Each motor of our racing quadcopter stands just beyond the end of its arm. This part joins the two; 4,000 a year.

The motor's axis is the datum, y pointing outward along the arm. The motor, 27.5 mm across, sits on top. Its M3 holes, 3.5 mm deep, are at 8 mm radius, 45° and 225° from y towards x, and at 9.5 mm radius, 135° and 315°.

The arm's clamp also sits on top, from y = −15 to −27.5. It takes M2 screws from below at x = ±10.8, y = −17.5 and −25. Its round middle, 15.8 mm wide with its fillets, hangs 3.2 mm below the seating face and must not be touched.

Thrust is 5 N upward. Owners break these parts and buy spares, so they should be cheap.

The clamp's round middle splits the plate into a fork. I leave a 16 mm gap, 0.1 mm clear on each side, and end it at y = −14, 1 mm short of the clamp.

The prongs are the weak section. Where they leave the clamp they are 3.8 mm wide each, and thrust gives 5 N × 15 mm = 75 N mm. In 2 mm phenolic laminate that is 15 MPa, which it bears easily. I take 2 mm and not 1.5 mm for stiffness, which grows 2.4 times.

Cheap spares call for a flat part, routed from sheet with no second operation. A disc of 14 mm radius carries the motor, with a 7 mm opening in the middle and five small lobes round its outer half. Large 8 mm fillets lead from the disc into the waist. The four M2 holes sit in lobes of 2.7 mm radius, which leave 1.6 mm round each hole.

The model, in build123d:

```python
"""Motor plate."""

import math
from build123d import *

ROTOR_Y = 182.5 / 2
CUT_R = 0.8  # least inside corner that the router leaves
TUBE_L = 152.5
CLAMP_L = 12.5
CLAMP_SCREWS = (21.6, 7.5)  # pitch across and along the tube
CLAMP_Y = (TUBE_L - CLAMP_L) / 2
MOUNT_T, MOUNT_R, MOUNT_WAIST, MOUNT_LOBE_R = 2, 14, 23.6, 2.7
MOUNT_FORK = 16  # the plate forks round the clamp's ring
MOUNT_BUMP_W, MOUNT_BUMP_R, MOUNT_BUMPS, MOUNT_OPENING = 3, 15.8, 5, 7
M2_CLEAR = 2.2
M3_CLEAR = 3.2
MOTOR_HOLES = [(8, 45), (9.5, 135), (8, 225), (9.5, 315)]  # radius, angle


def lean(centre, radius, angle):
    """The point at that radius from centre, so many degrees from y towards x."""
    return centre[0] + radius * math.sin(math.radians(angle)), centre[1] + radius * math.cos(math.radians(angle))


MOUNT_SCREWS = [(i * CLAMP_SCREWS[0] / 2, CLAMP_Y - ROTOR_Y + k * CLAMP_SCREWS[1] / 2) for i in (-1, 1) for k in (-1, 1)]
MOTOR_SCREWS = [lean((0, 0), r, a) for r, a in MOTOR_HOLES]

with BuildPart() as plate:
    with BuildSketch() as plan:
        Circle(MOUNT_R)
        with PolarLocations(MOUNT_R - 1, MOUNT_BUMPS, 0, 180, endpoint=True):
            RectangleRounded(2 * (MOUNT_BUMP_R - MOUNT_R + 1), MOUNT_BUMP_W, 0.5)
        with Locations((0, MOUNT_SCREWS[0][1])):
            Rectangle(MOUNT_WAIST, -MOUNT_SCREWS[0][1], align=(Align.CENTER, Align.MIN))
            Rectangle(CLAMP_SCREWS[0], 2 * MOUNT_LOBE_R)
        with Locations(*MOUNT_SCREWS):
            Circle(MOUNT_LOBE_R)
        fillet(plan.vertices().filter_by(lambda v: abs(abs(v.X) - MOUNT_WAIST / 2) < 0.01 and -10 < v.Y < -5), 8)
        fillet(plan.vertices().filter_by(lambda v: abs(abs(v.X) - MOUNT_WAIST / 2) < 0.01 and v.Y < -12), 1.2)
        fillet(plan.vertices().filter_by(lambda v: abs(math.hypot(v.X, v.Y) - MOUNT_R) < 0.01 and v.Y > -3), CUT_R)
        with Locations((0, CLAMP_Y - ROTOR_Y + CLAMP_L / 2 + 1)):
            RectangleRounded(MOUNT_FORK, 2 * CLAMP_L, 1, align=(Align.CENTER, Align.MAX), mode=Mode.SUBTRACT)
        for d, centres in ((M2_CLEAR, MOUNT_SCREWS), (M3_CLEAR, MOTOR_SCREWS), (MOUNT_OPENING, [(0, 0)])):
            with Locations(*centres):
                Circle(d / 2, mode=Mode.SUBTRACT)
    extrude(amount=MOUNT_T)

result = plate.part
```
